Four of these draw a motor's rear shield and 120 mm long aluminium frame against its front shield, which makes 40,000 a year. Measured back from the front shield's rear face, each screw starts in an M5 thread that runs 10 mm forward and is closed there by the gear housing, passes the frame with 3.7 mm free around its axis, and ends behind an 11 mm lug with a 5.5 mm hole, where a rubber band leaves 4.7 mm around the axis. Together they must hold 6.6 Nm of brake torque by friction at the frame's end, 58 mm from the motor's axis, and resist a 120 N spring washer, in cooling air that brings dust and splashes.

Friction of 0.15 at 58 mm radius needs 6.6 / (0.15 x 0.058) = 760 N of clamping. With the washer's 120 N that is 220 N a screw, or 16 MPa in an M5 thread. Heat asks for far more. With the frame, say, 65 K and the screws 35 K warmer than at assembly, the aluminium outgrows the steel by 120 x 65 x 0.000022 - 131 x 35 x 0.000012 = 0.12 mm, which adds about 3,000 N to each screw. Tightened with 2 Nm, to some 2,000 N, it then carries 5,000 N, or 350 MPa. Soft cold-heading steel yields at about 230 MPa; it would stretch for good and go slack in frost. So the steel must keep the hardness that cold drawing and heading give it, to strength class 5.8, which yields at 400 MPa. At 40 K below assembly such a screw still holds some 900 N.

Frame and lug take 131 mm. The screw is 140 mm long under its head, which puts 9 mm into the thread and stops 1 mm short of the housing. Any longer than 141 mm, it would jam there before clamping. The thread is 16 mm long, so 7 mm stay outside the hole and it cannot bind on the shank.

At 40,000 a year the head is upset from wire and the thread is rolled. Rolling raises the thread to 5 mm from the 4.5 mm wire, so the shank simply keeps the wire's size. The hexagon is 8 mm across flats and 9.2 mm over its corners, just inside the 9.4 mm available. A 0.3 mm fillet eases the corner under the head, and zinc protects the steel.

CAD program (FreeCAD, mm):

```python
"""Tie screw.

z = 0 is the underside of the head, 131 mm behind the front shield's rear face; z points backward.
"""

import math

import FreeCAD as App
import Part
from FreeCAD import Vector

HEXAGONS = {5: (8, 3.5), 6: (10, 4), 8: (13, 5.3)}  # ISO 4017: across flats, head
TIE_L, TIE_THREAD, TIE_WIRE = 140, 16, 4.5  # M5; the shank keeps the size of the wire

flats, high = HEXAGONS[5]
corner = flats / 2 / math.cos(math.radians(30))
points = [
    Vector(corner * math.cos(math.radians(a)), corner * math.sin(math.radians(a)), 0)
    for a in range(0, 360, 60)
]
head = Part.Face(Part.makePolygon(points + points[:1])).extrude(Vector(0, 0, high))

shank = Part.makeCylinder(TIE_WIRE / 2, TIE_L, Vector(0, 0, -TIE_L))
screw = head.fuse(shank).removeSplitter()
neck = [e for e in screw.Edges if isinstance(e.Curve, Part.Circle) and abs(e.CenterOfMass.z) < 1e-6]
screw = screw.makeFillet(0.3, neck)

thread = Part.makeCylinder(5 / 2, TIE_THREAD, Vector(0, 0, -TIE_L))
screw = screw.fuse(thread).removeSplitter()

result = screw
Part.show(result)
```
